- Moving plate of a tool rack, stroke 175 mm along X. Datum: top of the fork bar (Z 0), the forks' back line (X 0), the row's middle (Y 0).
- Fork bar below, rear edge X −53: M6 threads at X −47 and −27, Y ±68 and ±173; 6 mm pins, 8 mm proud, at X −44, Y ±150.
- Two rails on top, 20 mm wide, X −305 to −20, centred on Y ±207.5, feet at Z 10. M5 screws every 60 mm from X −290 enter 9 mm. Parallel within 0.03 mm.
- Rod bracket on top: two M6 screws at X −33.5, Y ±21; 483 N at Z 39.
- Fixed above: a cylinder, Y ±22.5, from Z 16.5; its bracket, Y ±30, from Z 15, rear face X −75.
- If the rod comes loose, the plate must be caught within 10 mm past the forward end of its stroke.
- 300 a year.

Parallel rails matter most, so both beds are milled in one set-up. Each is 2 mm deep and leaves a shoulder at Y ±197.5, against which its rail is set.

The plate is 12 mm 6061-T6, 285 × 440 mm, anodised. That leaves 10 mm under the rails for the M5 threads and 3 mm below the fixed bracket. Bar screws sit in 6.5 mm counterbores.

One pin goes through a 6.03 mm hole. The other stands in a blind slot, 8 × 6.05 mm, cut 9 mm deep from below with its length along Y. It squares the bar and takes up any error in the pins' spacing.

A tapped M6 hole at X −257, Y 28.5 takes a catch screw. Its 10 mm head passes 1 mm beside the cylinder and meets the fixed bracket 2 mm past the stroke.

The model, in OpenSCAD:

```openscad
// Slide plate.

$fn = 96;

M5 = 5;
M6 = 6;
M6_CLEAR = 6.6;
M6_HEAD = 10;
M6_CBORE = 11;
CBORE_DEPTH = 6.5;
DOWEL_FREE = 6.03;
SLIDE_L = 285;
SLIDE_W = 440;
SLIDE_T = 12;
SLIDE_FRONT = -20;
BAR_SCREWS = [for (x = [-47, -27], y = [-173, -68, 68, 173]) [x, y]];
BAR_DOWELS = [[-44, -150], [-44, 150]];
// under the slide plate: the far dowel only squares the bar
DOWEL_SLOT_L = 8;
DOWEL_SLOT_W = 6.05;
DOWEL_SLOT_DEPTH = 9;
BED_DEPTH = 2;  // each rail is set against the shoulder of its bed
// if the rod comes loose, the catch screw meets the cylinder bracket before the rails leave their blocks
CATCH_Y = 28.5;
OVERRUN = 2;
RAIL_SPAN = 415;
RAIL_W = 20;
RAIL_PITCH = 60;
RAIL_END = 15;
RAIL_HOLES = 5;
NOTCH_X = -75;
STROKE = 175;
BRACKET_T = 15;
ROD_BRACKET_X = -41;
FOOT_SCREW_PITCH = 42;
SLIDE_BACK = SLIDE_FRONT - SLIDE_L;
SHOULDER_Y = (RAIL_SPAN - RAIL_W) / 2;
RAIL_YS = [-RAIL_SPAN / 2, RAIL_SPAN / 2];
RAIL_SCREWS = [for (y = RAIL_YS, k = [0 : RAIL_HOLES - 1]) [SLIDE_BACK + RAIL_END + k * RAIL_PITCH, y]];
FOOT_SCREWS = [for (side = [-1, 1]) [ROD_BRACKET_X + BRACKET_T / 2, side * FOOT_SCREW_PITCH / 2]];
CATCH = [NOTCH_X - STROKE - OVERRUN - M6_HEAD / 2, CATCH_Y];
eps = 0.01;

module hole(d) {
    translate([0, 0, -eps])
        cylinder(d = d, h = SLIDE_T + 2 * eps);
}

module counterbore_hole() {
    hole(M6_CLEAR);
    translate([0, 0, SLIDE_T - CBORE_DEPTH])
        cylinder(d = M6_CBORE, h = CBORE_DEPTH + eps);
}

module dowel_slot() {
    translate([0, 0, -eps])
        linear_extrude(DOWEL_SLOT_DEPTH + eps)
            hull()
                for (side = [-1, 1])
                    translate([0, side * (DOWEL_SLOT_L - DOWEL_SLOT_W) / 2])
                        circle(d = DOWEL_SLOT_W);
}

module plate() {
    difference() {
        union() {
            translate([SLIDE_BACK, -SLIDE_W / 2, 0])
                cube([SLIDE_L, SLIDE_W, SLIDE_T - BED_DEPTH]);
            translate([SLIDE_BACK, -SHOULDER_Y, 0])
                cube([SLIDE_L, 2 * SHOULDER_Y, SLIDE_T]);
        }
        for (p = BAR_SCREWS)
            translate(p) counterbore_hole();
        for (p = RAIL_SCREWS)  // rail bed 20
            translate(p) hole(M5);
        for (p = concat(FOOT_SCREWS, [CATCH]))
            translate(p) hole(M6);
        translate(BAR_DOWELS[0]) hole(DOWEL_FREE);
        translate(BAR_DOWELS[1]) dowel_slot();
    }
}

plate();
```
